An electrode arm on a laboratory bench has two parallelogram sections, each with two of these bars: 32,000 a year, all interchangeable.

A bar turns on 3 mm pins 200 mm apart, between cheeks 24 mm apart. One eye in each section is squeezed with 250 N through friction washers, 7 mm across and 0.5 mm thick, on both sides; they slip at 390 N mm.

Paired bars pivot 20 or 24 mm apart and must fold at least 55° from square before touching. In one section a tension spring, 5.5 mm across with 0.6 mm wire, runs diagonally between the bars. It hooks on 65 mm from one eye, 3.4 mm off the pivot line towards the partner, and pulls 12 N towards the other eye. The partner's hook is 65 mm from the opposite end.

Up to 2.1 N hangs at the arm's end, as much as 18 mm off centre. Play and flexing together may lower it by 5 mm at most. Adhesive cable clips need 8 × 6 mm flats.

Stiffness and equal length matter most here, since flexing and play both lower the electrode. Glass-filled PBT is stiff, and 32,000 a year justify an injection mould with side cores for the eyes.

The bar is a channel 23 mm wide and 9 mm high with 2 mm walls. The width leaves room for two 0.5 mm washers between the cheeks. It extends 5.5 mm towards its partner, so bars pivoted 20 mm apart touch at acos(11/20) = 56.6°.

The offset load twists the arm by up to 2.1 × 18 = 38 N mm. An open channel resists twist poorly, so crossed ribs, 1.2 mm thick, brace both ends. The stretch beyond the hook, where the spring lies deepest in the channel, has none.

The ends are solid across the width and carry the 250 N squeeze. Both eyes are reamed to 3.03 mm in one jig, which keeps play small and the bars equal.

The spring hooks on a 3 mm post with a 1 mm lip. A slot in the channel's roof lets the mould form the lip's inner side.

The part in build123d (millimetres):

```python
"""Link. A channel with an eye at each end, cross-ribbed against twist; the spring hooks on a post beside the window."""

from build123d import *

DRAFT, FINE_DRAFT = 1, 0.5  # on the moulded walls
UP = (Align.CENTER, Align.CENTER, Align.MIN)
LINK_L, LINK_W, LINK_T, LINK_R, LINK_WALL = 200, 23, 9, 3.5, 2
LINK_WINDOW, SLOT_L, LINK_HOLE = (33, 55, 16), 7, (10, 3)
RIB_BAYS, RIB_T, RIB_H = [(3.5, 28, 1), (127.5, 23, 3)], 1.2, 5  # crossed ribs: start, pitch, count
POST_X = 65
POST_W = 3
LIP_L = 1
LIP_T = 1.3
EYE_D = 3.03
LINK_EDGE = LINK_R - LINK_T
eye = EYE_D

start, end, width = LINK_WINDOW
inside = LINK_R - LINK_WALL
with BuildPart() as link:
    with BuildSketch(Plane.XZ):
        with Locations((LINK_L / 2, 0)):
            SlotCenterToCenter(LINK_L, 2 * LINK_R)
        Polygon((0, 0), (12, LINK_EDGE), (LINK_L - 12, LINK_EDGE), (LINK_L, 0), align=None)
    extrude(amount=LINK_W / 2, both=True)
    with BuildSketch(), Locations((LINK_L / 2, 0)):
        Rectangle(LINK_L + 2 * LINK_T, LINK_W)
    extrude(amount=LINK_T, both=True, taper=FINE_DRAFT, mode=Mode.INTERSECT)
    with BuildSketch(Plane.XY.offset(LINK_EDGE)), Locations((LINK_L / 2, 0)):
        RectangleRounded(LINK_L - 2 * LINK_R - 0.5, LINK_W - 2 * LINK_WALL, 1)
    extrude(amount=LINK_T - LINK_WALL, taper=DRAFT, mode=Mode.SUBTRACT)
    for first, pitch, count in RIB_BAYS:
        diagonal = Vector(pitch, LINK_W - 2 * LINK_WALL + 0.5)
        for n in range(2 * count):
            with BuildSketch(Plane.XY.offset(inside)), Locations((first + pitch * (n // 2 + 0.5), 0)):
                Rectangle(diagonal.length, RIB_T, rotation=(-1) ** n * diagonal.get_angle(Vector(1, 0)))
            extrude(amount=-RIB_H, taper=FINE_DRAFT)
    with BuildSketch(Plane.XY.offset(inside)):
        with Locations((end + 0.75, 0)):
            Rectangle(1.5, LINK_W - LINK_WALL)
        with Locations((POST_X + POST_W / 2, 0)):
            Circle(POST_W / 2)
    extrude(amount=-LINK_T + LINK_WALL, taper=FINE_DRAFT)
    with Locations((POST_X + (POST_W / 2 - LIP_L) / 2, 0, LINK_EDGE)):  # lip that keeps the hook on
        Box(LIP_L + POST_W / 2, POST_W - 1, LIP_T, align=UP)
    with BuildSketch(Plane.XY.offset(inside)):
        with Locations(((start + end) / 2, 0)):
            Rectangle(end - start, width)
        with Locations((LINK_HOLE[0], 0)):
            Circle(LINK_HOLE[1] / 2)
        with Locations((POST_X + (POST_W / 2 - SLOT_L) / 2, 0)):
            Rectangle(SLOT_L + POST_W / 2, POST_W + 1)
        with Locations((POST_X + POST_W / 2, 0)):
            Circle(POST_W / 2, mode=Mode.SUBTRACT)
    extrude(amount=LINK_WALL, mode=Mode.SUBTRACT)
    with Locations((0, 0, 0), (LINK_L, 0, 0)):
        Cylinder(eye / 2, LINK_W, rotation=(90, 0, 0), mode=Mode.SUBTRACT)

result = link.part
```
